A sensor tower stands on a truck's steel deck, but a plastic cap lies between the two and mustn't be squeezed. Four M12 bolts hold the tower, and each needs a support that carries the clamping force past the cap. That makes 400 a year.

The deck's top face and the underside of the tower's foot are 46 mm apart. The cap has a 22.5 mm hole at each bolt, which should look filled. Each bolt is tightened to about 38 kN. The bolts of one post are 127 mm apart along the truck, and a navigation sensor sits 1.38 m above the deck, so the tower has to stand upright. Indoors, wiped down now and then.

A plain sleeve does it. The outside is 22 mm, which fills the cap's hole with 0.25 mm of play all round. The bore is 12.5 mm, so the bolt passes but the sleeve can't wander far sideways.

With 0.3 mm chamfers outside, the end faces have 237 mm². At 38 kN that is 160 MPa, which drawn free-cutting steel takes without setting. The same steel turns quickly with short chips, and that counts at 400 a year. Zinc plating is enough indoors.

The length, 46 mm, is the size to watch. If the two sleeves of a post differ by 0.1 mm over 127 mm, the sensor on top leans by 1.1 mm. So they are faced to a stop, and the sleeves of one tower come from the same batch.

CAD program (CadQuery, mm):

```python
"""Post spacer."""

import cadquery as cq

DECK = 860
POST_Z = (906, 1622)

bore = 12.5
od = 22
length = POST_Z[0] - DECK
edge = 0.3

result = (
    cq.Workplane("XY")
    .circle(od / 2)
    .extrude(length)
    .faces("<Z or >Z")
    .edges()
    .chamfer(edge)
    .cut(cq.Workplane("XY").circle(bore / 2).extrude(length))
)
```
